- Closes the top of a seatpost's gas-and-oil cartridge and hangs it in the post. Datum: underside of the post's 10 mm bulkhead, measuring down.
- Bulkhead: 9.4 mm hole. An M5 × 8 bolt with a 1 mm washer comes through from above.
- Outer cylinder: 21 mm outside, 18.5 mm bore, end face at 2 mm, threaded M19.5 × 0.5 for 5.3 mm. Sealed by a 16 × 1.5 O-ring.
- Inner tube: 14 × 12 mm, its end at 15.2 mm. Sealed inside by a 9.5 × 1.5 O-ring.
- Gas at 2 MPa must be let into the space between the tubes from above, before the bolt is fitted, then shut in for good with a 3 mm ball and an M5 × 5 set screw.
- Oil in the inner tube pushes up at 12 MPa.
- 20,000 a year.

The oil's thrust is 12 MPa on a 12 mm bore, about 1.4 kN. Even if all of it reached the bulkhead through the 21 mm rim, the rim would press there at only about 5 MPa. The bolt carries none of this thrust and only keeps the cartridge from leaving the bulkhead. 6061-T6 turned from bar is enough.

Going down, the plug steps through its jobs: rim, cylinder thread, a groove for the large O-ring, a 14 mm neck that stops the inner tube, and an 11.9 mm spigot with the small O-ring. Both grooves squeeze their rings by 17 %.

A 9 mm boss, 9.5 mm long, rises into the bulkhead's hole and gives the bolt 6.5 mm of thread. The same M5 hole leads down to a seat for the ball, then a 2 mm passage. A 1.6 mm cross hole in the neck opens that passage to the gas space, so charging needs no separate valve.

Two small holes in the rim take a pin spanner.

CAD program (FreeCAD, mm):

```python
"""Top plug."""

import FreeCAD as App
import Part
from FreeCAD import Vector

BULKHEAD_T = 10
TOP_HOLE = 9.4
CYLINDER_D, BORE, CYLINDER_THREAD, RIM = 21, 18.5, 19.5, 2  # M19.5 x 0.5
INNER_D = 14
INNER_BORE = 12
GLAND, GLAND_W = 1.25, 2  # groove for a 1.5 mm O-ring
STATIC_X = 9.7
PLUG_BOSS_D, PLUG_BOSS_L, PLUG_STEP, PLUG_NECK, PLUG_RING_X, PLUG_L = TOP_HOLE - 0.4, BULKHEAD_T - 0.5, 12, 15, 18.5, 22
CHARGE_D = 2
CHARGE_SEAT = 6.5
CHARGE_PORT_X = 13.4
SPANNER_R, SPANNER_D, SPANNER_DEPTH = 6.8, 2, 2  # pin spanner holes
PORT_D = 1.6


def groove(x, width, d, root):
    """Profile points of a square groove centred on x."""
    return [(x - width / 2, d), (x - width / 2, root), (x + width / 2, root), (x + width / 2, d)]


def turned(profile):
    """The solid between the x axis and a profile of (x, diameter)."""
    points = [(profile[0][0], 0), *[(x, d / 2) for x, d in profile if d], (profile[-1][0], 0)]
    wire = Part.makePolygon([Vector(x, y, 0) for x, y in points + points[:1]])
    return Part.Face(wire).revolve(Vector(0, 0, 0), Vector(1, 0, 0), 360)


SPIGOT, PISTON_D = BORE - 0.15, INNER_BORE - 0.1
STATIC_D, PISTON_RING_D = BORE - 2 * GLAND, INNER_BORE - 2 * GLAND


def closure(length):
    """Outside of the plug where it closes the cylinder: rim, thread, O-ring groove and lead-in."""
    return [(0, CYLINDER_D - 0.6), (0.3, CYLINDER_D), (RIM, CYLINDER_D), (RIM, CYLINDER_THREAD - 0.8), (RIM + 1.5, CYLINDER_THREAD - 0.8), (RIM + 1.5, CYLINDER_THREAD),
            (6.4, CYLINDER_THREAD), (7.2, SPIGOT), *groove(STATIC_X, GLAND_W, SPIGOT, STATIC_D), (length - 0.8, SPIGOT), (length, SPIGOT - 0.6)]


PLUG_TAP = CHARGE_SEAT - 1.3
PLUG_BOSS_OUT = [(-PLUG_BOSS_L, PLUG_BOSS_D - 1), (0.5 - PLUG_BOSS_L, PLUG_BOSS_D), (0, PLUG_BOSS_D)]
PLUG_OUT = [*closure(PLUG_STEP), (PLUG_STEP, INNER_D), (PLUG_NECK, INNER_D), (PLUG_NECK, PISTON_D), *groove(PLUG_RING_X, GLAND_W, PISTON_D, PISTON_RING_D),
            (PLUG_L - 0.8, PISTON_D), (PLUG_L, PISTON_D - 0.6)]
PLUG_IN = [(-PLUG_BOSS_L, 5), (PLUG_TAP, 5), (PLUG_TAP, 4.2), (CHARGE_SEAT, 4.2), (CHARGE_SEAT, CHARGE_D), (PLUG_NECK, CHARGE_D), (PLUG_NECK + 0.36, 0)]

blank = turned(PLUG_BOSS_OUT + PLUG_OUT).cut(turned(PLUG_IN))
port = Part.makeCylinder(PORT_D / 2, BORE, Vector(CHARGE_PORT_X, 0, -BORE / 2))
spanner_holes = [
    Part.makeCylinder(SPANNER_D / 2, SPANNER_DEPTH, Vector(0, 0, z), Vector(1, 0, 0))
    for z in (SPANNER_R, -SPANNER_R)
]

result = blank.cut([port, *spanner_holes])
Part.show(result)
```
